Four uprights hold the deck of an indoor delivery robot above its steel chassis pan. All four are to be the same piece.

Measured from the pan's top face, the underside of the steel cap on each post lies at 123.25 mm. The cap is welded to the post. All four posts stand on the pan itself. The rear two are welded to it; the front two pass through a 7.94 mm plate that lies on the pan, in a 25.6 mm square hole with 4 mm corners, and are welded to that plate. The cap reaches 15 mm to either side of the post's axis and 16 mm ahead of it.

Loads on the worst post:
- The cargo body presses down with 300 N, 40 mm behind the axis.
- A damper pushes with up to 500 N on a boss welded to the inboard face. Its eye is 100 mm above the pan and 37 mm inboard of the axis, and the push points rearward and up, 50° from vertical.

The frame is painted after welding. Quantity: 800 a year.

A square tube suits this job: it has flat faces for the boss and resists bending both ways. I choose 25.4 mm tube with a 3 mm wall in S235, which welds to pan and cap without special care and leaves room for a weld under the 30 mm wide cap.

At the foot, the damper's rearward share gives 383 N × 100 mm = 38 N m and the cargo adds 12 N m. The damper's upward share gives another 12 N m sideways. Over a section modulus of about 1,650 mm³ the sum is 38 MPa, without counting the deck's help.

The post is only sawn, square at both ends, to 123.25 mm. Cutting all of them against one stop keeps the deck level. It has no holes of its own.

The part in CadQuery (millimetres):

```python
"""Deck post."""

import cadquery as cq

HEAVY_T = 2.66
DECK_T = 6.35
PLATE_T = 7.94
FORMED_WALL = 2.8
PAN_Z = 100
PAN_TOP = PAN_Z + HEAVY_T
COVER_TOP = 243
DECK_TOP = COVER_TOP - FORMED_WALL
DECK_Z = DECK_TOP - DECK_T
DECK_POST, DECK_POST_WALL, DECK_POST_CORNER = 25.4, 3, 4
DECK_POST_L = DECK_Z - PLATE_T - PAN_TOP
size = DECK_POST
wall = DECK_POST_WALL
corner = DECK_POST_CORNER
length = DECK_POST_L

bore = (
    cq.Workplane("XY")
    .rect(size - 2 * wall, size - 2 * wall)
    .extrude(length)
    .edges("|Z")
    .fillet(corner - wall)
)
tube = (
    cq.Workplane("XY")
    .rect(size, size)
    .extrude(length)
    .edges("|Z")
    .fillet(corner)
    .cut(bore)
)

result = tube
```
